A control cabinet, 600 mm wide and 350 mm high outside, has 2 mm lips turned in 22 mm deep along the top and bottom of its door opening, but its two side walls, also 2 mm thick, end in bare edges; this part closes the frame at each side so that the door's gasket seals all round. Measured inward from the side wall's outer face, the gasket presses on a band from 6 to 18 mm, flush with the lips' front, and a mounting panel whose edge comes to 30 mm must still pass through the opening. The hall is dusty, the only load is the gasket's pressure, and 300 are needed a year.

All this part has to offer is a flat face in line with the lips. A plain strip of DC01 does that, cut by laser and welded in with the cabinet. Folding a lip on the side wall instead would need a notch at each corner and a bend on a panel that is otherwise flat.

- **Width, 20 mm:** it runs from the wall's inner face at 2 mm to 22 mm. That backs the gasket with 4 mm to spare on each side and leaves 8 mm for the panel to pass.
- **Length, 306 mm:** 350 - 2 x 22, so it butts against both lips and leaves no gap at the corners.
- **Thickness, 2 mm:** the same as the lips and walls, so the frame is one thickness all round.

It has no holes or bends, and fits either side.

The part in build123d (millimetres):

```python
"""Cabinet jamb."""

from build123d import *

ON = (Align.CENTER, Align.CENTER, Align.MIN)
SHEET = 2
CABINET_H = 350
LIP = 22

with BuildPart() as part:
    Box(LIP - SHEET, CABINET_H - 2 * LIP, SHEET, align=ON)  # with the shell's lips it gives the gasket a closed frame

result = part.part
```
